An underwater vehicle's pipe hull needs a removable front closure, which also carries the equipment drawer. One is needed a year. Datum: hull axis and front end face.

- Hull, PVC: 219.1 mm outside. Bore 206.4 mm to 13.5 mm deep, then 204 mm from 17 to 45 mm. Eight 5.5 mm holes, 9 mm from the end, at 22.5 degrees from the top and every 45.
- Drawer: two blocks inside, M5 bolts 69 mm to each side, 5 and 23 mm above the axis.
- Nose fairing: fits round the closure with a 213.1 mm bore, and M4 screws 7 mm ahead of the datum at 45, 160, 200 and 315 degrees.
- Two side lugs on the front, M5 at radii 91 and 100.5 mm, each pulling with 1.3 kN.
- Ports: three M12 x 1.5 and two G1/4.
- Pressure: 1.2 bar from outside, 0.69 bar from inside in tests. Fresh water, opened often.

The closure must seal on a bore and hold many threads, so I turn it from 6061 and drill it. Two grooves with 194.7 mm floors take 5.33 mm O-rings, squeezed 13% in the 204 mm seat. Their free outside is about 205.4 mm, so they pass the 206.4 mm mouth without touching the screw holes' edges.

The front plate is 12 mm thick. At 1.2 bar it sees about 1.24 · 0.12 · (85/12)² = 7.5 MPa; the port threads set the thickness, not strength. Behind it the plug is hollowed to 184 mm to save weight. The hollow narrows to 170 mm near the plate, which lets the eight radial M5 holes end blind in metal. The drawer and lug threads are blind too, so only the five ports pass through. A 212.2 mm flange bears on the pipe's end and takes the water's 3.9 kN.

CAD program (build123d, mm):

```python
"""Bow cap.

Z = 0 is the hull's front end face. Z points ahead along the hull's axis, Y to the vehicle's top and X to port, so UP and DOWN here mean ahead and aft.
"""

import math
from collections import namedtuple
from build123d import *

UP = (0, 0, 1)
DOWN = (0, 0, -1)
SIDES = (1, -1)
PITCH = {3: 0.5, 4: 0.7, 5: 0.8, 6: 1, 8: 1.25}
PIPE_THREAD, PIPE_PITCH = 13.157, 1.337  # G1/4
Drilling = namedtuple("Drilling", "at along d depth tap tap_depth pitch", defaults=(0, 0, 0))


def tapped(at, along, size, depth, pitch=None, drilled=None):
    """A hole threaded to depth, drilled two pitches further or as far as stated."""
    pitch = pitch or PITCH[size]
    return Drilling(at, along, round((size - pitch) * 20) / 20, drilled or depth + 2 * pitch, size, depth, pitch)


def radial(angle, r, z):
    """A point on a cylinder about Z, at an angle from +Y, and the way inward."""
    s, c = math.sin(math.radians(angle)), math.cos(math.radians(angle))
    return (r * s, r * c, z), (-s, -c, 0)


MOUTH_R = 103.2
BOW_SCREW_ANGLES, STERN_SCREW_ANGLES, CAP_SCREW_IN = [45 * (k + 0.5) for k in range(8)], range(30, 360, 60), 9  # the bow's leave both sides free for the lugs; the stern's are not used here
COVER_CAP_ANGLES = (45, 315)  # for the closure at the other end, not used here
CAP_R, CAP_FLANGE, CAP_FLOOR = 106.1, 14, 2
SPIGOT_R, SPIGOT_L, PILOT_R = 101.9, 43, MOUTH_R - 0.1
CAP_GROOVES = (-26, -36)
CAP_GROOVE_W = 7
CAP_GROOVE_R = 97.35
CAP_FRONT = [(CAP_R - 1, CAP_FLANGE), (CAP_R, CAP_FLANGE - 1), (CAP_R, 0)]
CAP_SPIGOT = [(SPIGOT_R - 1, -SPIGOT_L), (SPIGOT_R, 3 - SPIGOT_L), (SPIGOT_R, -16), (PILOT_R, -13), (PILOT_R, 0), (CAP_R, 0)]
CAP_RECESS = [(93, -SPIGOT_L), (92, 1 - SPIGOT_L), (92, -24), (85, -17), (85, CAP_FLOOR)]
BOW_CAP_TAPS, STERN_CAP_TAPS = [[tapped(*radial(a, PILOT_R, -CAP_SCREW_IN), 5, 12) for a in angles] for angles in (BOW_SCREW_ANGLES, (*STERN_SCREW_ANGLES, *COVER_CAP_ANGLES))]
FAIRING_SCREW_ANGLES, FAIRING_SCREW_IN = (45, 160, 200, 315), 7
FAIRING_TAPS = [tapped(*radial(a, CAP_R, FAIRING_SCREW_IN), 4, 10.5) for a in FAIRING_SCREW_ANGLES]
BOW_CAP_HOLES = BOW_CAP_TAPS + FAIRING_TAPS
DRAW_ANGLE = 90
LUG_SCREW_R = (91, 100.5)
LUG_TAPS = [tapped(radial(s * DRAW_ANGLE, r, CAP_FLANGE)[0], DOWN, 5, 9.5) for s in SIDES for r in LUG_SCREW_R]
TRAY_T = 8
TRAY_H = -19
DECK = TRAY_H + TRAY_T  # top of the tray
ANGLE_T = 3
ANGLE_X = 80
BLOCK = (16, 44, 40)
BLOCK_END_Z = (16, 34)
BLOCK_X = ANGLE_X - ANGLE_T - BLOCK[0] / 2
BOW_SOCKETS = {"lift": (34, 60), "tether": (-44, 22), "hydrophone": (44, 22)}
DEPTH_PORT = (-34, 60)
RELIEF_PORT = (0, -50)
PLATE = CAP_FLANGE - CAP_FLOOR
BOW_PORTS = [tapped((x, h, CAP_FLANGE), DOWN, 12, PLATE + 3.5, 1.5) for x, h in BOW_SOCKETS.values()] + [
    tapped((x, h, CAP_FLANGE), DOWN, PIPE_THREAD, PLATE + 3, PIPE_PITCH) for x, h in (DEPTH_PORT, RELIEF_PORT)] + [
    tapped((s * BLOCK_X, DECK + z, CAP_FLOOR), UP, 5, 7.5, drilled=8.9) for s in SIDES for z in BLOCK_END_Z] + LUG_TAPS


def aim(at, z, x=None):
    return Plane(at, x_dir=x, z_dir=z).location


def half_section(points):
    """A closed outline of (radius, z), to be revolved about Z."""
    with BuildSketch(Plane.XZ) as sketch:
        with BuildLine():
            Polyline(points, close=True)
        make_face()
    return sketch.sketch


def groove(bottom_r, outer_r, z, width):
    revolve(half_section([(bottom_r, z), (outer_r + 1, z), (outer_r + 1, z + width), (bottom_r, z + width)]), Axis.Z, mode=Mode.SUBTRACT)


def drill(holes):
    """Drilled holes with their points and threads."""
    cutters = []
    for hole in holes:
        r, point = hole.d / 2, hole.depth + 0.3 * hole.d
        mouth = [(hole.tap / 2, -0.5), (hole.tap / 2, hole.tap_depth), (r, hole.tap_depth)] if hole.tap else [(r, -0.5)]
        outline = Face(Wire.make_polygon([(x, 0, z) for x, z in [(0, -0.5), *mouth, (r, hole.depth), (0, point)]]))
        cutters.append(aim(hole.at, hole.along) * Solid.revolve(outline, 360, Axis.Z))
    add(cutters, mode=Mode.SUBTRACT)


holes = BOW_CAP_HOLES + BOW_PORTS

with BuildPart() as cap:
    revolve(half_section([(0, CAP_FLANGE), *CAP_FRONT, *CAP_SPIGOT[-2::-1], *CAP_RECESS, (0, CAP_FLOOR)]), Axis.Z)
    for z in CAP_GROOVES:
        groove(CAP_GROOVE_R, SPIGOT_R, z, CAP_GROOVE_W)
    drill(holes)

result = cap.part
```
